- Joins the lower and upper halves of a leg brace's upright, so that its length can be set by hand and locked.
- Datum: the lower clamp screw, on the centreline. Heights count up the leg.
- Both halves are channels 30 mm wide and 7.5 mm deep. Two cuff carriers press on the open side.
- Lower clamp: two M6 screws that stay with this part, at 0 and 23 mm. At the shortest setting the lower channel's end lies 9.5 mm below the datum. The corners of that end have a 4 mm radius.
- Upper clamp: two M6 screws 23 mm apart that slide along this part. The lower one moves from 167 to 207 mm.
- A cable clip needs two M3 threads, 8 mm to each side, at 93 mm.
- Load: 39 N m of bending in the plane of the channel's width, and 20 N m of twist.
- Worn against clothing: sweat and dust.
- 30 a year.

Twist and a close fit decide this part. It is milled from 7075 flat bar, 29.94 mm wide, so it has only 0.06 mm of side play in its channels. At 8 mm thick it stands 0.5 mm proud of their rims, so the carriers clamp the bar and not the channel.

The lower screws pass through 6.6 mm holes. The upper ones run in a slot of the same width, whose ends also limit the 40 mm of travel. The weakest section is along the slot, where two strips 11.7 mm wide remain: 20,000 / (2 x 0.23 x 11.7 x 8²) = 58 MPa of shear. Bending adds about 35 MPa at the upper of the two holes. 7075 yields near 500.

The bar is 250 mm long and ends 9 mm below the datum, just clear of the channel's end. The edges of its outer face have 2 mm chamfers.

The part in CadQuery (millimetres):

```python
"""Slide bar. Y runs up the leg from the ankle axis, so the datum, the lower clamp screw, is at Y = 113. Z points away from the leg."""

import cadquery as cq

UPPER_TRAVEL = (-20, 20)
CLEAR = {2.5: 2.7, 3: 3.4, 4: 4.5, 5: 5.5, 6: 6.6}

GROOVE_W = 30
GROOVE_R = 4
LOWER_CLAMPS, UPPER_CLAMPS = (113, 136), (300, 323)
BAR_W, BAR_Z, BAR_Y, BAR_CHAMFER = GROOVE_W - 0.06, (5.5, 13.5), (104, 354), 2
CLIP_Y = 206
CLIP_BOLTS = [(8, CLIP_Y), (-8, CLIP_Y)]
CLIP_THREAD = 3
CLAMP_PLAY = (CLEAR[6] - 6) / 2
UPPER_SLOT = (UPPER_CLAMPS[0] + UPPER_TRAVEL[0] + CLAMP_PLAY, UPPER_CLAMPS[1] + UPPER_TRAVEL[1] - CLAMP_PLAY)
BAR_T = BAR_Z[1] - BAR_Z[0]

bar = (
    cq.Workplane("XY", origin=(0, BAR_Y[0], BAR_Z[0]))
    .box(BAR_W, BAR_Y[1] - BAR_Y[0], BAR_T, centered=(True, False, False))
    .edges("|Z")
    .fillet(GROOVE_R)
    .faces(">Z")
    .edges()
    .chamfer(BAR_CHAMFER)
)

result = (
    bar.faces(">Z")
    .workplane(origin=(0, 0, BAR_Z[1]))
    .pushPoints([(0, sum(UPPER_SLOT) / 2)])
    .slot2D(UPPER_SLOT[1] - UPPER_SLOT[0] + CLEAR[6], CLEAR[6], 90)
    .cutThruAll()
    .pushPoints([(0, y) for y in LOWER_CLAMPS])
    .hole(CLEAR[6])
    .pushPoints(CLIP_BOLTS)
    .hole(CLIP_THREAD)
)
```
